The canopy of our spraying drone comes off for service and is held by one M4 screw at the front and one at the rear. Please design the post behind each screw.

It stands between two hub plates whose facing sides are 38 mm apart, and is fixed by an M3 screw through each, 140 mm from the hub's centre. The plates end at 146 mm. Take the height midway between them as zero.

The canopy's inner face is 157.2 mm from the centre at that height. It leans 3° from upright, wider at the bottom, and the screw enters square to it. A rubber edge seal passes under the screw, with its top at −6.5 mm; don't touch it.

The canopy weighs about 0.3 kg, so loads are light, but the screw is undone often. 400 posts a year.

The post has to bridge from the plates' edge to a leaning plastic skin, and give it a firm seat so that the screw doesn't dimple it.

It is a 10 mm square column, 38 mm high, with a nose toward the canopy. The nose's face leans 3° and ends at 157.2 mm, so it lies flat on the skin. It is 12 mm high, from −6 to +6, which clears the seal by 0.5 mm. Radii of 3.5 mm blend it into the column and suit an ordinary cutter.

The profile is constant across its 10 mm width, so it is milled from flat 6061-T6 bar, then drilled and tapped in a jig. The M4 thread is 10 mm deep and square to the leaning face, because aluminium threads that are used often need length. An M3 thread, 8 mm deep, enters each end and stops short of the M4 hole.

The part in build123d (millimetres):

```python
"""Canopy post. Stands between the plates; its nose lies against the canopy's skin.

The origin is on the column's axis, 140 mm from the hub's centre and midway between the plates; -y points outward, z up."""

import functools
import math
from build123d import *

PITCH = {3: 0.5, 4: 0.7, 5: 0.8, 6: 1, 12: 1.5}
TAP_DRILL = {3: 2.5, 4: 3.3, 5: 4.2, 6: 5}
CLAMP_H = 19
CLAMP_TAP = 8
POST_R, POST_W, POST_NOSE_Z, POST_TAP = 140, 10, 6, 10
CANOPY_SIDE = 159
CANOPY_DRAFT = 3
CANOPY_WALL = 1.8


def tan(degrees):
    return math.tan(math.radians(degrees))


CANOPY_SCREW = Pos(0, -CANOPY_SIDE, 0) * Rot(90 - CANOPY_DRAFT, 0, 0)


def turned(profile):
    """A solid of revolution about z from (radius, z) corners."""
    with BuildPart() as part:
        with BuildSketch(Plane.XZ):
            Polygon(*profile, align=None)
        revolve(axis=Axis.Z)
    return part.part


def drill_depth(size, depth):
    return depth + 3 * PITCH[size]


@functools.cache
def tapped_hole(size, depth):
    """What a blind tapped hole takes away below z = 0."""
    core, floor = TAP_DRILL[size] / 2, -drill_depth(size, depth)
    return turned([(0, 2), (size / 2, 2), (size / 2, -depth), (core, -depth), (core, floor), (0, floor - core * tan(31))])


POST_SCREW = Pos(0, POST_R, 0) * CANOPY_SCREW * Pos(0, 0, -CANOPY_WALL)


def post_outline():
    with BuildSketch() as side:
        half, nose = POST_W / 2, POST_SCREW.position.Y
        lean = POST_NOSE_Z * tan(CANOPY_DRAFT)
        Polygon((half, -CLAMP_H), (half, CLAMP_H), (-half, CLAMP_H), (-half, POST_NOSE_Z), (nose + lean, POST_NOSE_Z),
                (nose - lean, -POST_NOSE_Z), (-half, -POST_NOSE_Z), (-half, -CLAMP_H), align=None)
        fillet([v for v in side.vertices() if abs(v.X + half) < 0.01 and abs(v.Y) < CLAMP_H - 1], 3.5)
    return side.sketch


with BuildPart() as part:
    with BuildSketch(Plane.YZ):
        add(post_outline())
    extrude(amount=POST_W / 2, both=True)
    with Locations(Pos(0, 0, CLAMP_H), Pos(0, 0, -CLAMP_H) * Rot(180, 0, 0)):
        add(tapped_hole(3, CLAMP_TAP), mode=Mode.SUBTRACT)
    with Locations(POST_SCREW):
        add(tapped_hole(4, POST_TAP), mode=Mode.SUBTRACT)

result = part.part
```
